Two magnets face each other across a 45 mm gap, and behind each one this part leads the field round to a common back plate. With x from the gap's middle, y from the instrument's front and z from the bench, the magnet fills x 22.5 to 46.5, y 107 to 152 and z 272 to 348, and is bonded on; the back plate is 30 mm thick, starts at y 160 and sends two M8x45 screws forward at x 59, z 290 and 330. The assembly moves through a window whose edge is at x 74, the magnets pull toward each other with about 300 N, and some 1 T enters from the magnet's face. The air is damp at times; 300 are needed a year.

Carrying the field is the main task, so the leg is mild steel and as thick as the window allows. From the magnet's back at x 46.5 there are 27.5 mm to the edge; 25 mm of steel leaves 2.5 mm to run free.

Its section is 25 x 78 = 1,950 mm², against a magnet face of 45 x 76 = 3,420 mm². At 1 T from the magnet that means about 1.75 T in the steel, near saturation. The leg therefore has no lightening holes.

It is a plain block, milled square so that the magnet beds flat and the joint to the back plate has no air gap. It extends 1 mm past the magnet above and below.

Two M8 threads, 19 mm deep, take 15 mm of screw. The pull of 300 N acts 30.5 mm from the joint; over 12.5 mm to the leg's edge that is about 370 N a screw. Zinc plating keeps off rust.

CAD program (CadQuery, mm):

```python
"""Yoke leg. x runs from the leg's own middle, which lies 59 from the gap's; y and z are the instrument's."""

import cadquery as cq

YOKE_Y = (107, 160, 190)
YOKE_Z = (271, 349)
YOKE_LEG = 25
LEG_BOLTS = [(0, z) for z in (290, 330)]
PITCH = {3: 0.5, 4: 0.7, 5: 0.8, 6: 1, 8: 1.25, 10: 1.5}


def tapped(body, size, at, mouth, depth):
    """Blind threads, drilled three pitches deeper."""
    drill = round(size - PITCH[size] + 0.01, 1)
    return (
        body.copyWorkplane(cq.Workplane("XZ", origin=(0, mouth, 0)))
        .pushPoints(at)
        .circle(size / 2)
        .cutBlind(depth)
        .copyWorkplane(cq.Workplane("XZ", origin=(0, mouth, 0)))
        .pushPoints(at)
        .circle(drill / 2)
        .cutBlind(depth + 3 * PITCH[size])
    )


front, back, _ = YOKE_Y
leg = cq.Workplane("XY", origin=(0, front, YOKE_Z[0])).box(
    YOKE_LEG, back - front, YOKE_Z[1] - YOKE_Z[0], centered=(True, False, False)
)

result = tapped(leg, 8, LEG_BOLTS, back, 19)
```
